One half of a welding gun's housing. Datum: gun axis at the housing's foot; x up, y toward the operator, z out from the parting.

- Barrel: 35 mm groove at x 0–3; notch 10 × 2 mm on the +z side, floor at x 10.
- Cable collar: 12.6 mm neck at x 102.4–105.
- Fan 25 × 25 × 7 at x 47, blowing down; it needs fresh air from above.
- Switch 6.4 mm thick, centred on the parting, with 2.35 mm holes at x 61.25 and 70.75, y 5.
- Lever pin 4 × 22 at x 82, y 8; lever 9 mm wide.
- Push pin from lever to switch, in a spring 5.6 mm thick; it crosses the wall at x 64, y 18.
- Hanger wire 2.2 mm at x 90, y 0, its end at z 8.1; it must not reach live parts.
- Two 2.2 mm tapping screws from the other half at x 35, y ±18, entering 5 mm.
- An 800 V core, 2.4 mm thick, runs at y −13.8, z 2.7 and must stay off the 24 V parts.
- Return and earth cores, each 1.4 mm thick, pass the fan side by side at y 0, z 13.4.
- 1,000 a year.

With 800 V inside, the housing has to insulate and resist flame, so it is moulded in PC-ABS V0 with walls of 2.2 mm. One moulding replaces a handful of small holders. Everything opens toward the parting or outward, so a two-plate mould without slides is enough.

The foot closes into the barrel's groove, and a key 9.7 mm wide in the notch stops it turning. Ribs cradle the fan. A bulkhead 1.1 mm thick round it keeps the air from turning back, and seven slots about 2 × 12 mm, from x 54 to 81, let fresh air in above it.

Two pegs of 2.2 mm hold the switch. Forks at x 24 and 65 keep the live core in its place. The hanger's end sits in a blind boss with a 1.2 mm floor, so the wire never reaches the live parts. The screws cut into tapered pilot holes, 10 mm deep.

The model, in CadQuery:

```python
"""Rear shell."""

import math
import cadquery as cq

EDGE, LEAD = 0.3, 0.5  # broken edges and lead-ins
DRAFT = 1
CLAMP_H = 107
CLAMP_T = 35
LIVE_WIRE = 2.4
BARREL_H = 113
BARREL_L = 41
BARREL_MOUTH = 32
BARREL_NECK = 35
SHELL_H = CLAMP_H + CLAMP_T
NECK_FROM = SHELL_H - BARREL_H
KEY_W = 10
KEY_DEEP = 2
SHELL_STEP, SHELL_WALL = 7, 2.2
SHELL_ROWS = [  # back, front, half depth, fullness
    (-21, 21, 27, 4.5), (-21, 21, 26.5, 4.2), (-21, 21, 26, 3.8), (-21, 21, 25, 3.4), (-21, 21, 24, 3.1), (-21, 21, 23, 2.9),
    (-21.5, 20.5, 22, 2.8), (-23, 20, 21, 2.8), (-23.5, 19.5, 20, 2.8), (-23.5, 19, 19, 2.8), (-23.5, 18.5, 18, 2.7),
    (-23, 17.5, 17, 2.6), (-22.5, 16, 15.5, 2.5), (-19.5, 14, 13.5, 2.3), (-13.5, 12, 11.5, 2.1), (-10, 10, 10, 2)]
SHELL_L = SHELL_STEP * (len(SHELL_ROWS) - 1)
SHELL_SCREW_X, SHELL_SCREW_Y, BOSS_D = 35, 18, 5.4
NUB_X, NUB_T, NUB_Y, NUB_R = 86, 3.4, -19, 8
FAN, FAN_T, FAN_X, RIB, BULKHEAD = 25, 7, 47, 1.3, 1.1  # it blows down, toward x 0
VENT_X, VENT_Y, VENTS, VENT_PITCH, VENT_L, VENT_W = 67.5, -4, 7, 4.5, 12, 2  # the fan's intake, in the rear shell
LIVE_Y, LIVE_Z, FORK_XS, FORK_PRONG = -13.8, 2.7, (24, VENT_X - VENT_PITCH / 2), 1.6  # forks hold the live core away from the 24 V parts
NOTCH_W, NOTCH_DEEP = 3.4, 1.7  # return and earth cores pass the fan's bulkhead here
PANE_X, PANE_Y, PANE_L, PANE_W = 68, -22.5, 15, 5  # sunk pane in the back
TRIGGER_X = 66
TRIGGER_Y = 5
TRIGGER_PITCH = 9.5
TRIGGER_T = 6.4
PLUNGER_OFF = 2.5
PUSH_X = TRIGGER_X - PLUNGER_OFF
PUSH_PASS = 7.2
PIVOT_X, PIVOT_Y, PIVOT_D, PIVOT_L, PIVOT_BOSS = 82, 8, 4, 22, 7
LEVER_T = 2
LEVER_W = 9
LEVER_R = 2.1
LEVER_SWING = 3
LEVER_PATH = [(13.5, -30), (18.5, -47), (31, 82), (8.5, 270)]  # straight and bend, from the tail to the curl
LEVER_MID = LEVER_R + LEVER_T / 2
LEVER_LEAN = math.radians(90 - LEVER_PATH[2][1])
LEVER_KNEE = PIVOT_Y + LEVER_PATH[3][0] + LEVER_R * math.tan(math.radians(LEVER_PATH[2][1] / 2))
REST_X, REST_L, REST_LEAN = 54, 3, LEVER_LEAN - math.radians(LEVER_SWING)  # the pressed lever's knee lands on this rest
LEVER_OFF = (LEVER_KNEE - PIVOT_Y) * math.cos(LEVER_LEAN) + LEVER_R * math.sin(LEVER_LEAN)
REST_Y = PIVOT_Y + (LEVER_OFF + (PIVOT_X - REST_X) * math.sin(REST_LEAN)) / math.cos(REST_LEAN)
HANGER_X = 90
HANGER_WIRE = 2.2
EYE_D, EYE_Z, EYE_FLOOR = 4.6, 7.8, 1.2  # blind bosses insulate the hanger's ends
COLLAR_NECK = 12.6


def drafted_block(x, y, z, length, width, height, taper):
    """A block centred on x, y that rises (or hangs) from z and narrows by the taper."""
    grow = -2 * abs(height) * math.tan(math.radians(taper))
    return (
        cq.Workplane("XY", origin=(x, y, z))
        .rect(length, width)
        .workplane(offset=height)
        .rect(length + grow, width + grow)
        .loft(ruled=True)
    )


def shell_section(x, back, front, depth, fullness):
    """Half a rounded section, whose sides lean in from the parting."""
    middle, half, lean = (back + front) / 2, (front - back) / 2, depth * math.tan(math.radians(2 * DRAFT))
    points = []
    for k in range(13):
        c, s = math.cos(k * math.pi / 12), math.sin(k * math.pi / 12) if 0 < k < 12 else 0
        r = (abs(c) ** fullness + s ** fullness) ** (-1 / fullness)
        points.append(cq.Vector(x, middle + (half - lean * r * s) * r * c, depth * r * s))
    ways = [cq.Vector(0, -lean, way * depth) * (math.pi / 12) for way in (1, -1)]
    curve = cq.Edge.makeSpline(points, tangents=ways, parameters=list(range(13)), scale=False)
    return cq.Wire.assembleEdges([curve, cq.Edge.makeLine(points[-1], points[0])])


def shell_form(wall):
    """Half the housing as a solid; with a wall, the room inside it."""
    sections, last = [], len(SHELL_ROWS) - 1
    for k, row in enumerate(SHELL_ROWS):
        a, b = max(k - 1, 0), min(k + 1, last)
        sizes = [row[i] - math.copysign(wall * math.hypot(1, (SHELL_ROWS[b][i] - SHELL_ROWS[a][i]) / ((b - a) * SHELL_STEP)), row[i]) for i in range(3)]
        sections.append(shell_section(k * SHELL_STEP, *sizes, row[3]))
    start, lean = wall + 0.1, 30 * math.tan(math.radians(DRAFT))
    ends = (  # draft on both ends
        cq.Workplane("XZ")
        .polyline([(start, -1), (SHELL_L - start, -1), (SHELL_L - start - lean, 29), (start + lean, 29)])
        .close()
        .extrude(30, both=True)
    )
    return cq.Workplane(obj=cq.Solid.makeLoft(sections)).intersect(ends)


SHELL_SCREWS = [(SHELL_SCREW_X, s * SHELL_SCREW_Y) for s in (-1, 1)]
TRIGGER_PEGS = [(TRIGGER_X + s * TRIGGER_PITCH / 2, TRIGGER_Y) for s in (-1, 1)]


def cut_openings(body):
    """What the core forms through the wall at the parting: seats of barrel and collar, push pin's hole, lever's window, sunk pane."""
    for x, d in ((0, BARREL_NECK + 0.1), (SHELL_L, COLLAR_NECK + 0.1)):
        body = body.cut(cq.Workplane("YZ", origin=(x, 0, 0)).circle(d / 2).extrude(1.5 * SHELL_WALL, both=True))
    push = cq.Workplane("XZ", origin=(PUSH_X + LEAD, 18, 0)).circle(PUSH_PASS / 2).extrude(1.5 * SHELL_WALL, both=True)
    window = drafted_block(PIVOT_X + LEVER_MID - 0.3, 14.5, 0, LEVER_T + 1.2, 8.4, LEVER_W / 2 + EDGE, 3 * DRAFT)
    pane = drafted_block(PANE_X, PANE_Y - PANE_W / 2, 0, PANE_L, PANE_W, PANE_W / 2, 3 * DRAFT)
    return body.cut(push).cut(window).cut(pane)


def cut_windows(body):
    """What the cavity forms from outside: the hanger's eye, and vents at the rear."""
    eye = cq.Workplane("XY", origin=(HANGER_X, 0, EYE_Z)).circle(HANGER_WIRE / 2 - 0.02).extrude(8)
    vents = (
        cq.Workplane("XY", origin=(VENT_X, VENT_Y, 12))
        .rarray(VENT_PITCH, 1, VENTS, 1)
        .slot2D(VENT_L, VENT_W - 0.5, 90)
        .extrude(16, taper=-3 * DRAFT)
    )
    return body.cut(eye).cut(vents)


def shell_skin():
    # the nub inside the folded hanger
    profile = cq.Sketch().trapezoid(NUB_T, NUB_R, 90 - 3 * DRAFT).reset().vertices(">Y").fillet(1)
    nub = (
        cq.Workplane("XY", origin=(NUB_X, NUB_Y + NUB_R / 2, 0))
        .placeSketch(profile)
        .revolve(180, (0, -NUB_R / 2), (1, -NUB_R / 2))
    )
    rest = drafted_block(REST_X - REST_L / 2, REST_Y - REST_L / 2, 0, REST_L, REST_L, LEVER_W / 2 - 1, DRAFT)
    return cut_windows(shell_form(0).union(nub).union(rest))


def shell_carrier():
    """Ribs cradle the fan, and a bulkhead round it keeps its air from turning back."""
    carrier = drafted_block(FAN_X, 0, 0, BULKHEAD, 2 * FAN, FAN, -0.6 * DRAFT)
    for s in (-1, 1):
        carrier = carrier.union(drafted_block(FAN_X, s * (FAN - 8) / 2, FAN / 2 - 3, FAN_T + 4, RIB, 14, -DRAFT))
    for x in FORK_XS:
        y = LIVE_Y + LIVE_WIRE / 2 + FORK_PRONG - FAN / 4
        carrier = carrier.union(drafted_block(x, y, 0, BULKHEAD, FAN / 2, FAN, -0.6 * DRAFT))
    pockets = [  # place, depth, length, width
        (FAN_X, 0, FAN / 2 + 0.05, FAN_T + 0.1, FAN + 0.1),
        (FAN_X, 0, FAN / 2 + NOTCH_DEEP, FAN_T, NOTCH_W),
        (FAN_X, LIVE_Y + LIVE_WIRE / 2, LIVE_Z + LIVE_WIRE / 2, FAN_T, 2 * LIVE_WIRE)]
    pockets += [(x, LIVE_Y, LIVE_Z + LIVE_WIRE / 2, FAN_T, LIVE_WIRE) for x in FORK_XS]
    for x, y, deep, length, width in pockets:
        carrier = carrier.cut(drafted_block(x, y, deep, length, width, -(deep + 1), -DRAFT))
    return carrier


def shell_room():
    room = shell_form(SHELL_WALL).cut(shell_carrier())
    for spots, z, d in ((SHELL_SCREWS, 0, BOSS_D), (TRIGGER_PEGS, TRIGGER_T / 2 + 0.05, 3.4), ([(PIVOT_X, PIVOT_Y)], LEVER_W / 2 + 0.15, PIVOT_BOSS),
                        ([(HANGER_X, 0)], EYE_Z - EYE_FLOOR, EYE_D)):
        for x, y in spots:
            room = room.cut(cq.Workplane(obj=cq.Solid.makeCone(d / 2, d / 2 + 0.25, 20, cq.Vector(x, y, z))))
    for x, y in TRIGGER_PEGS:
        room = room.cut(cq.Workplane(obj=cq.Solid.makeCone(1.1, 1.15, TRIGGER_T / 2, cq.Vector(x, y, 0.3))))
    room = room.cut(drafted_block(BARREL_L - NECK_FROM - 0.7, 0, BARREL_MOUTH / 2 + 0.2, KEY_DEEP, KEY_W - 0.3, 10.5, -DRAFT / 2))
    for x, y in SHELL_SCREWS:
        room = room.union(cq.Workplane(obj=cq.Solid.makeCone(0.9, 0.8, 10, cq.Vector(x, y, 0))))
    pivot = cq.Solid.makeCone(PIVOT_D / 2 + 0.09, PIVOT_D / 2, PIVOT_L / 2 - 0.8, cq.Vector(PIVOT_X, PIVOT_Y, 1))
    return room.union(cq.Workplane(obj=pivot))


result = cut_openings(shell_skin().cut(shell_room()))
```
